We need the cover for the robot's outer arm: 300 a year, indoors, dust from above, warm motors inside, no vents.

Zero is the elbow axis and the arm's datum height; the quill stands 175 mm ahead. The casting's rim has radii of 45.5 mm at the elbow and 40.5 mm at the quill, top at 45 mm, with M4 threads in its flanks at 40.5 mm, 60 and 171 mm ahead. A roof plate's top is at 234 mm, with M4 threads 106 mm ahead (31 mm to each side) and 20 mm behind (26 mm to each side). Its connectors, from 96 mm ahead back to a 49 mm conduit fitting on the elbow axis, must stay reachable. A 40 mm motor 110 mm ahead reaches 217 mm. A 30 mm collar rides on the quill through the cover; a bellows with a 42 mm cuff, 7 mm long, seals there at 199 mm. A strut stands 36 to 40 mm behind the elbow, from 46 mm up to 217.5 mm; it narrows from 39 mm at its foot to 36 mm at its top, and its screw heads stand out to 42.2 mm behind the elbow.

One deep shell that closes everything justifies a mould, even at 300 a year. I use ABS with a 3 mm wall. The long walls lean in by half a degree to a degree so that it draws off the core.

The roof is at 237 mm, resting on the roof plate. Ahead of the motor the front leans back 34° down to a turret round the quill. The turret's neck is 42 mm outside for the cuff and 36 mm inside, so the collar passes with 3 mm all round.

The skirt reaches down to 35 mm, 10 mm over the rim. A gap remains there, about 0.5 mm at the elbow and 1.5 mm at the nose, and a pair of ribs at each side screw bridges it, so tightening doesn't bend the wall.

The strut's window lies in a nearly upright wall and needs the mould's one slide. The four side holes would need more, so they are drilled in a jig.

The model, in FreeCAD:

```python
"""Arm cover."""

import FreeCAD as App
import Part
from FreeCAD import Vector
import math

OUTER_LINK = 175
QUILL = (-OUTER_LINK, 0)
CLEAR = {3: 3.4, 4: 4.5, 5: 5.5, 6: 6.6, 8: 9}


def both_sides(*points):
    return [(x, side * y) for x, y in points for side in (-1, 1)]


DECK_R = 45.5
DECK_NOSE_R = 40.5
FRAME_TOP = 45
COVER_Z, ROOF_Z, COVER_WALL, COVER_EDGE, COVER_CORNER = 35, 237, 3, 3.5, 1
COVER_LOW, COVER_HIGH = (45.7, 41.3), (43.8, 37.8)  # radii round the elbow and round the nose
SKIRT_LOW, SKIRT_HIGH, SKIRT_H = (49, 45), (48.5, 44.5), 45
LEDGE_Z, LEDGE_FALL, LEDGE_EDGE = 74, 0.075, 2
BROW_X, BROW_ANGLE = -124, 34
TURRET_R, TURRET_FOOT_R, TURRET_Z, TURRET_FOOT_Z = 31, 39.2, 199, 100
NECK_D, NECK_BORE, NECK_H = 42, 36, 7
BACK_LOW, BACK_HIGH, SHELF_Z = 41.3, 39.4, 48.5
BACK_WINDOW = (19.8, 18.3, 218, 43)  # half widths below and above, its top, its reach into the shelf
ROOF_WINDOW = (-99, 25.5, 25.5, 8)  # its ends along x, half width and corner radius
COVER_SCREW_X, COVER_SCREW_Z = (-60, -171), 40.5
COVER_RIB, RIB_DRAFT = (6.8, 1.3), 0.6  # spread and width
PILLARS = both_sides((-106, 31))
ROOF_HOLES = both_sides((20, 26))
ARM_REAR = 36


def outline(*points):
    return Part.makePolygon(list(points) + [points[0]])


def two_circles(first, second, distance, z=0):
    """The outline round a circle on the origin and a smaller one toward -x."""
    lean = math.asin((first - second) / distance)
    a = Vector(-first * math.sin(lean), first * math.cos(lean), z)
    b = Vector(-distance - second * math.sin(lean), second * math.cos(lean), z)
    a2, b2 = Vector(a.x, -a.y, z), Vector(b.x, -b.y, z)
    return Part.Wire([
        Part.Arc(a2, Vector(first, 0, z), a).toShape(),
        Part.LineSegment(a, b).toShape(),
        Part.Arc(b, Vector(-distance - second, 0, z), b2).toShape(),
        Part.LineSegment(b2, a2).toShape(),
    ])


def rod(diameter, z0, z1, point):
    return Part.makeCylinder(diameter / 2, z1 - z0, Vector(point[0], point[1], z0))


def flank_places():
    """The places of the four cover screws on the flanks of the frame, looking outward."""
    lean = math.asin((DECK_R - DECK_NOSE_R) / OUTER_LINK)
    return [(Vector(x, side * (DECK_R + x * math.sin(lean)) / math.cos(lean), COVER_SCREW_Z),
             Vector(-math.sin(lean), side * math.cos(lean), 0))
            for x in COVER_SCREW_X for side in (-1, 1)]


def side_cut(shape, *points):
    """Cut a profile, given as (x, z), right across the shape."""
    reach = 2 * SKIRT_LOW[0]
    profile = Part.Face(outline(*[Vector(x, -reach, z) for x, z in points]))
    return shape.cut(profile.extrude(Vector(0, 2 * reach, 0)))


def cover_body(inset=0):
    """The outside of the cover or, set in by a wall, the room in it."""
    far, roof, lean = 300, ROOF_Z - inset, math.tan(math.radians(BROW_ANGLE))
    brow = BROW_X + inset / math.cos(math.radians(BROW_ANGLE))
    back = [(BACK_LOW + (BACK_HIGH - BACK_LOW) * (z - COVER_Z) / (ROOF_Z - COVER_Z) - inset, z) for z in (SHELF_Z - inset, far)]

    def plan(radii, z):
        return two_circles(radii[0] - inset, radii[1] - inset, OUTER_LINK, z)

    skirt = Part.makeLoft([plan(SKIRT_LOW, COVER_Z), plan(SKIRT_HIGH, COVER_Z + SKIRT_H)], True, True)
    skirt = side_cut(skirt, *[(x, LEDGE_Z - inset + LEDGE_FALL * x) for x in (-far, far)], (far, far), (-far, far))
    rim = [e for e in skirt.Edges if e.BoundBox.ZMin > SHELF_Z]
    skirt = skirt.makeFillet(COVER_CORNER if inset else LEDGE_EDGE, rim)

    turret = Part.makeCone(TURRET_FOOT_R - inset, TURRET_R - inset, TURRET_Z - inset - TURRET_FOOT_Z,
                           Vector(QUILL[0], QUILL[1], TURRET_FOOT_Z))
    rim = [e for e in turret.Edges if e.CenterOfMass.z > TURRET_Z - inset - 0.1]
    turret = turret.makeFillet(COVER_CORNER if inset else LEDGE_EDGE, rim)

    body = Part.makeLoft([plan(COVER_LOW, COVER_Z + 1), plan(COVER_HIGH, roof)], True, True)
    body = side_cut(body, (brow + lean * (far - ROOF_Z), far), (brow - lean * ROOF_Z, 0), (-far, 0), (-far, far))
    rim = [e for e in body.Edges if e.CenterOfMass.z > roof - 0.1]
    body = body.makeFillet(COVER_CORNER if inset else COVER_EDGE, rim)
    body = body.fuse(skirt)
    ledge = max((f for f in body.Faces if isinstance(f.Surface, Part.Plane) and len(f.Wires) > 1), key=lambda f: f.Area)
    inner = [w for w in ledge.Wires if not w.isSame(ledge.OuterWire)][0]
    body = body.makeFillet(COVER_CORNER, inner.Edges)
    body = side_cut(body, *back, (far, far), (far, SHELF_Z - inset))
    return body.fuse(turret)


def back_window():
    """The strut shows through it; it notches the shelf, which passes the strut's screws."""
    low, high, top, reach = BACK_WINDOW
    x = ARM_REAR - 2
    profile = Part.Face(outline(Vector(x, -low, FRAME_TOP - 1), Vector(x, -high, top), Vector(x, high, top), Vector(x, low, FRAME_TOP - 1)))
    opening = profile.extrude(Vector(reach - x, 0, 0))
    return opening.common(rod(2 * (SKIRT_LOW[0] - COVER_WALL) - 0.3, 0, top, (0, 0)))


def top_openings():
    """The neck's bore, the window over the roof plate and the holes of the roof screws."""
    bore = rod(NECK_BORE, TURRET_Z - 2 * COVER_WALL, TURRET_Z + NECK_H, QUILL)
    u0, u1, half, corner = ROOF_WINDOW
    straight, bulge = half - corner, corner * math.sqrt(0.5)

    def at(x, y):
        return Vector(x, y, ROOF_Z)

    roof = Part.Wire([
        Part.Arc(at(0, -half), at(u1, 0), at(0, half)).toShape(),
        Part.LineSegment(at(0, half), at(u0 + corner, half)).toShape(),
        Part.Arc(at(u0 + corner, half), at(u0 + corner - bulge, straight + bulge), at(u0, straight)).toShape(),
        Part.LineSegment(at(u0, straight), at(u0, -straight)).toShape(),
        Part.Arc(at(u0, -straight), at(u0 + corner - bulge, -straight - bulge), at(u0 + corner, -half)).toShape(),
        Part.LineSegment(at(u0 + corner, -half), at(0, -half)).toShape(),
    ])
    window = Part.Face(roof).extrude(Vector(0, 0, -2 * COVER_WALL))
    screws = [rod(CLEAR[4], ROOF_Z - COVER_WALL - 1, ROOF_Z, point) for point in PILLARS + ROOF_HOLES]
    return [bore, window] + screws


def cover_ribs():
    """A rib on each side of the four screws bridges the gap between skirt and frame; it runs up into the ledge."""
    slope, (spread, width) = math.tan(math.radians(RIB_DRAFT)), COVER_RIB
    ribs = []
    for origin, outward in flank_places():
        along = Vector(0, 0, 1).cross(outward)
        for v in (-spread / 2, spread / 2):
            ends = []
            for z in (COVER_Z, LEDGE_Z + LEDGE_FALL * origin.x - COVER_WALL + 1):
                half, face = width / 2 + slope * (z - COVER_Z), slope * (FRAME_TOP - z)
                base = Vector(origin.x, origin.y, z)
                corners = [(face, v - half), (2, v - half), (2, v + half), (face, v + half)]
                ends.append(outline(*[base + outward * p + along * q for p, q in corners]))
            ribs.append(Part.makeLoft(ends, True, True))
    return ribs


outside, room, openings, ribs = cover_body(), cover_body(COVER_WALL), top_openings() + [back_window()], cover_ribs()
cover = outside.fuse(rod(NECK_D, TURRET_Z, TURRET_Z + NECK_H, QUILL))
cover = cover.cut(room)
cover = cover.fuse(ribs).removeSplitter()
cover = cover.cut(openings)
for origin, outward in flank_places():
    cover = cover.cut(Part.makeCylinder(CLEAR[4] / 2, 2 * COVER_WALL + 1, origin - outward, outward))

result = cover.removeSplitter()
Part.show(result)
```
